Design the foot housing of a small robot arm, five a year, for dry indoor use. Heights count from the stand, which holds it by six M6 screws on a 100 mm circle and sees a tipping moment of up to 110 Nm. From above it takes a drive unit with a 96.85 mm spigot reaching down to 62 mm, whose 108 mm flange rests at 66 mm on eight M3 screws on a 102.5 mm circle. Below the spigot the unit's body hangs down the middle, 61 mm across to a height of 31 mm and 36 mm across to 21 mm, with a 13 mm cable tube in its middle that reaches down to 19 mm. A column shell, 115 mm outside and 111 mm inside, turns round it from 22 mm upward; between 31 and 39 mm its pads reach in to a radius of 51 mm. The housing also holds an M12 x 1 power socket at 11 mm height, a cable clip (M2.5) 32 mm from the axis and an earth screw (M3) at 38 mm, with room for loose cable coils.

The shape is round and only five are needed, so I turn it from 7075 and drill it afterwards. The foot is 115 mm across, flush with the shell, and stops at 21 mm to leave a 1 mm gap below it. Bored to 88 mm there, it has a 13.5 mm wall, enough for the M6 threads and the socket. Tipping pulls about 4 × 110 / (6 × 0.1) = 730 N on the worst M6.

Higher up the bore is 97 mm and the outside 108 mm. That 5.5 mm wall takes the M3 threads. A groove 101 mm across, from 29 to 41 mm, lets the shell's pads pass with 0.5 mm to spare; the 2 mm left there sees only about 7 MPa. The floor is 2 mm thick, with a 4.5 mm ledge round it to give the clip and earth screws thread. White paint covers the outside, but the earth point stays bare.

The model, in OpenSCAD:

```openscad
// Base.

$fn = 96;

LEAD = 0.5;  // lead-in chamfer
THREAD_PITCH = [[3, 0.5], [6, 1]];
EARTH_SCREW = 3;
COLUMN_OD = 115;
SHELL_Z = 22;
FOOT_CIRCLE = 100;
SOCKET_Z = 11;
BASE_TOP = 66;
BASE_BORE = 97;
BASE_CIRCLE = 102.5;
LEDGE = [56, 4.5];
BASE_CLIP = [32, 5];
BASE_EARTH = [38, 122];
BASE_GROOVE = [101, 29, 41];

BASE_OD = 108;
LEDGE_BORE = 88;
FLOOR = 2;
BODY_FN = 360;
EPS = 0.01;

// Places children on a circle.
module bolt_circle(diameter, count, z, first = 0) {
    for (k = [0 : count - 1])
        rotate([0, 0, first + k * 360 / count])
            translate([diameter / 2, 0, z])
                children();
}

module drilled(diameter, depth) {
    translate([0, 0, -EPS])
        cylinder(d = diameter, h = depth + EPS);
}

// Threads at the major diameter; a blind one has its core drilled on past the tap.
module tapped(size, depth, through = false) {
    drilled(size, through ? depth + EPS : depth);
    if (!through) {
        pitch = lookup(size, THREAD_PITCH);
        drilled(size - pitch, depth + 2.5 * pitch);
    }
}

module groove(diameter, z0, z1) {
    rotate_extrude($fn = BODY_FN)
        translate([diameter / 2, z0])
            square([diameter / 2, z1 - z0]);
}

// The half section of the turned body; outer corners are chamfered.
module base_section() {
    shoulder = SHELL_Z - 1;
    seat = SHELL_Z - 2;
    polygon([
        [0, 0],
        [COLUMN_OD / 2 - LEAD, 0],
        [COLUMN_OD / 2, LEAD],
        [COLUMN_OD / 2, shoulder - LEAD],
        [COLUMN_OD / 2 - LEAD, shoulder],
        [BASE_OD / 2, shoulder],
        [BASE_OD / 2, BASE_TOP - LEAD],
        [BASE_OD / 2 - LEAD, BASE_TOP],
        [BASE_BORE / 2 + LEAD, BASE_TOP],
        [BASE_BORE / 2, BASE_TOP - LEAD],
        [BASE_BORE / 2, seat],
        [LEDGE_BORE / 2 + LEAD, seat],
        [LEDGE_BORE / 2, seat - LEAD],
        [LEDGE_BORE / 2, LEDGE[1]],
        [LEDGE[0] / 2 + LEAD, LEDGE[1]],
        [LEDGE[0] / 2, LEDGE[1] - LEAD],
        [LEDGE[0] / 2, FLOOR],
        [0, FLOOR]
    ]);
}

// A ledge round its floor takes the cable clip and the earth point.
module base() {
    difference() {
        rotate_extrude($fn = BODY_FN)
            base_section();

        groove(BASE_GROOVE[0], BASE_GROOVE[1], BASE_GROOVE[2]);

        for (hole = [[BASE_CLIP, 2.5], [BASE_EARTH, EARTH_SCREW]])
            rotate([0, 0, hole[0][1]])
                translate([hole[0][0], 0, 0])
                    tapped(hole[1], LEDGE[1], through = true);

        bolt_circle(FOOT_CIRCLE, 6, 0)
            tapped(6, 12);  // to the stand

        bolt_circle(BASE_CIRCLE, 8, BASE_TOP, 22.5)
            rotate([180, 0, 0])
                tapped(3, 7);

        translate([0, COLUMN_OD / 2, SOCKET_Z])
            rotate([90, 0, 0]) {
                drilled(16.5, 1.5);
                tapped(12, 16, through = true);  // M12 x 1 socket
            }
    }
}

base();
```
